A removable steel cover, 2 mm thick and 0.6 kg, closes each long side of an electrics tier and must lie flush with the 2 mm steel wall next to it. Something behind the joint has to hold one end of the cover. Take the wall's free edge and the top of the tier's floor as datum: the cover's two M4 × 6 button-head screws lie 12.4 mm beyond the edge, at heights of 8 and 78 mm. A top plate closes the space at 92 mm. The cover comes off for service many times over the vehicle's life, in a dry room. Four such places per vehicle make 400 a year.

A 2 mm wall or cover is too thin for a thread that is used often, so the threads go into a separate strip of 4 mm DC01. An M4 × 6 screw has 4 mm left after the cover, and the strip uses all of it, nearly six turns.

The strip is a flat laser-cut piece, 38 × 86 mm, spot-welded to the back of the wall and coated with it, with both threads plugged against the paint. It overlaps the wall by 15.6 mm, enough for the spot welds, and stands out 22.4 mm behind the cover as a ledge. Because it lies against the back of the wall, a cover of the wall's thickness comes out flush.

The two M4 holes are drilled and tapped through in a jig, 70 mm apart. Each is 10 mm from the free edge and 8 mm from an end. For welding, the strip's lower end is set level with the wall's lower edge. Both then stand on the floor, and the strip ends 6 mm below the top plate.

The part in build123d (millimetres):

```python
"""Band strip.

x is measured along the vehicle from its drive axle: the wall's free edge is at x = 200.4, and the wall lies beyond it.
y = 0 is the strip's mid-height, 43 mm above the tier's floor. BAND_SCREW_Z counts from the ground, 276 mm below the top of that floor.
"""

from types import SimpleNamespace as Sizes
from build123d import *

COVER_SCREW_Y = 188
BAND_SCREW_Z = (284, 354)
BACKING, STRIP_Y = 4, (178, 216)  # the strip's thickness, and the x of its two long edges
THREAD = {2.5: Sizes(pitch=0.45, clear=2.9, head=4.5, flats=5, hex_t=1.7, nut=2, key=2),
          3: Sizes(pitch=0.5, clear=3.4, head=5.5, flats=5.5, hex_t=2, nut=2.4, key=2.5), 4: Sizes(pitch=0.7, clear=4.5, head=7, flats=7, hex_t=2.8, nut=3.2, key=3),
          5: Sizes(pitch=0.8, clear=5.5, head=8.5, flats=8, hex_t=3.5, nut=4.7, key=4), 6: Sizes(pitch=1, clear=6.6, head=10, flats=10, hex_t=4, nut=5.2, key=5),
          8: Sizes(pitch=1.25, clear=9, head=13, flats=13, hex_t=5.3, nut=6.8, key=6), 10: Sizes(pitch=1.5, clear=11, head=16, flats=16, hex_t=6.4, nut=8.4, key=8)}
UP, DOWN = (Align.CENTER, Align.CENTER, Align.MIN), (Align.CENTER, Align.CENTER, Align.MAX)
CUT = Mode.SUBTRACT


def disc(d, z0, z1, mode=Mode.ADD, at=((0, 0),), plane=Plane.XY):
    with Locations(*[plane * Pos(u, v, z0) for u, v in at]):
        Cylinder(d / 2, z1 - z0, align=UP, mode=mode)


def holes(face, at, d, depth, tap=False, through=False, sink=0, head=None, ream=False, pitch=None):
    """A pattern of holes that go into the plane face; head is a counterbore's (d, depth)."""
    pitch = (pitch or THREAD[d].pitch) if tap else 0
    drilled = round(depth + (0 if through else 1.5 * pitch + 0.1 * tap + 0.6 * ream), 2)
    return Sizes(at=[face.from_local_coords(p) for p in at], along=-face.z_dir, d=d, depth=depth, drilled=drilled, pitch=pitch, through=through, sink=sink, head=head, ream=ream)


def tapped(face, at, d, t):
    return holes(face, at, d, t, tap=True, through=True)


def drill(patterns):
    for h in patterns:
        with Locations(*[Plane(p, z_dir=-h.along) for p in h.at]):
            Cylinder(h.d / 2, h.depth, align=DOWN, mode=CUT)
            if h.drilled > h.depth:
                Cylinder((h.d - (h.pitch or 0.3)) / 2, h.drilled, align=DOWN, mode=CUT)
            if h.sink:
                Cone(h.d / 2, h.sink / 2, (h.sink - h.d) / 2, align=DOWN, mode=CUT)
            if h.head:
                Cylinder(h.head[0] / 2, h.head[1], align=DOWN, mode=CUT)


def level(z):
    return Plane.XY.offset(z)


def cut_out(sketch, t, cuts=(), drilled=()):
    """A flat piece: the laser cuts the outline and the holes (d, places); the patterns in drilled follow."""
    with BuildPart() as part:
        extrude(sketch, t)
        for d, at in cuts:
            disc(d, 0, t, CUT, at)
        drill(drilled)
    return part.part


def panel(width, length, r=0, at=((0, 0),), plane=Plane.XY):
    with BuildSketch(plane) as sketch:
        with Locations(*at):
            RectangleRounded(width, length, r) if r else Rectangle(width, length)
    return sketch.sketch


def strip_holes(heights):
    return [tapped(level(BACKING), [(COVER_SCREW_Y, z - sum(heights) / 2) for z in heights], 4, BACKING)]


heights = BAND_SCREW_Z

result = cut_out(panel(STRIP_Y[1] - STRIP_Y[0], heights[1] - heights[0] + 16, 2, [(sum(STRIP_Y) / 2, 0)]), BACKING, drilled=strip_holes(heights))
```
